This plate moves 96 piston shafts up and down together in a pipetting head. One per machine, 150 a year. Datum: the middle of the shaft field, y to the rear.
- Shafts: 1.0 mm, 8 across in x by 12 in y, 9 mm pitch, with heads 2.0 x 0.8 mm. A 72 x 107 x 1.5 mm silicone pad, squeezed by 0.3 mm, lies over them under a flat cover with M3 screws at (±12, ±57.5).
- Guide posts at (±46, ±62), in bushes 10 mm outside and 8 mm long.
- Lead screws, 6.35 mm, at (±45, ±30). Each nut sits on top, with M3 screws 8 mm either way in y.
- Pressed 4 mm pins: stops at (45, -48) and (-45, 48), a sensor flag at (-44.5, 0).
- A 2 mm stylus passes at (0, -65).

A fixed face stands at y = 71.5. Peak force is 400 N. Under 30 N of seal drag, it may sag by 0.005 mm at most.

Every shaft must move alike, so stiffness and hole positions decide this part. It is milled from 6061, with the pocket, shaft holes and bush seats made in one set-up, and anodised black.

The plate is 8 mm thick, the length of the bushes. A pocket of 73 x 108 mm takes the heads and pad. Its depth is 0.8 + 1.5 - 0.3 = 2.0 mm, so a flat cover gives the right squeeze. That leaves 6 mm under the heads. Taken as a strip between the two rows of nuts, 90 mm apart, it sags under 30 N by 5 x 30 x 90³ / (384 x 69,000 x 1,944) = 0.002 mm.

Shaft holes are 1.1 mm, so the guide below can align the shafts. The outline is 108 x 140 mm, which leaves 3 mm of metal outside the bushes and 1.5 mm to the fixed face. The lead screws pass through 7 mm holes without touching, and the stylus through a 6 mm one.

The part in CadQuery (millimetres):

```python
"""Ram plate."""

import cadquery as cq

SIDES = (1, -1)


def corners(x, y):
    return [(x, y), (-x, y), (-x, -y), (x, -y)]


def grid(columns, rows, pitch):
    return [((i - (columns - 1) / 2) * pitch, (j - (rows - 1) / 2) * pitch) for j in range(rows) for i in range(columns)]


NUT_SCREW_REACH = 8
DOWEL_SEAT = {3: 2.98, 4: 3.98}
WELL_PITCH = 9
CHANNELS = grid(8, 12, WELL_PITCH)
HEAD_W = 108
HEAD_D = 143
HEAD_R = 7
POSTS = corners(46, 62)
PIN_D = 1
PIN_HEAD_H = 0.8
PAD, PAD_T, PAD_SQUEEZE = (73, 108), 1.5, 0.3              # holds each shaft's head down with 2 N
PAD_POCKET = PIN_HEAD_H + PAD_T - PAD_SQUEEZE
RAM_T = 8
RETAINER_SCREWS = corners(12, 57.5)
P_SCREWS = corners(45, 30)
P_NUT_SCREWS = [(x, y + s * NUT_SCREW_REACH) for x, y in P_SCREWS for s in SIDES]
RAM_STOPS = [(45, -48), (-45, 48)]
PROBE = (0, -65)
PROBE_WAY = 6
P_FLAG = (-44.5, 0)

BUSH_SEAT = 9.97

pad_outline = cq.Sketch().rect(*PAD).vertices().fillet(3.4)

result = (
    cq.Workplane("XY")
    .rect(HEAD_W, HEAD_D - 3)
    .extrude(RAM_T)
    .edges("|Z")
    .fillet(HEAD_R)
    .faces(">Z")
    .workplane(origin=(0, 0, RAM_T))
    .placeSketch(pad_outline)
    .cutBlind(-PAD_POCKET)
    .pushPoints(CHANNELS)
    .hole(PIN_D + 0.1)
    .pushPoints([*RAM_STOPS, P_FLAG])
    .hole(DOWEL_SEAT[4])
    .pushPoints(POSTS)
    .hole(BUSH_SEAT)
    .pushPoints(P_SCREWS)
    .hole(7)
    .pushPoints(P_NUT_SCREWS + RETAINER_SCREWS)
    .hole(3)
    .pushPoints([PROBE])
    .hole(PROBE_WAY)
)
```
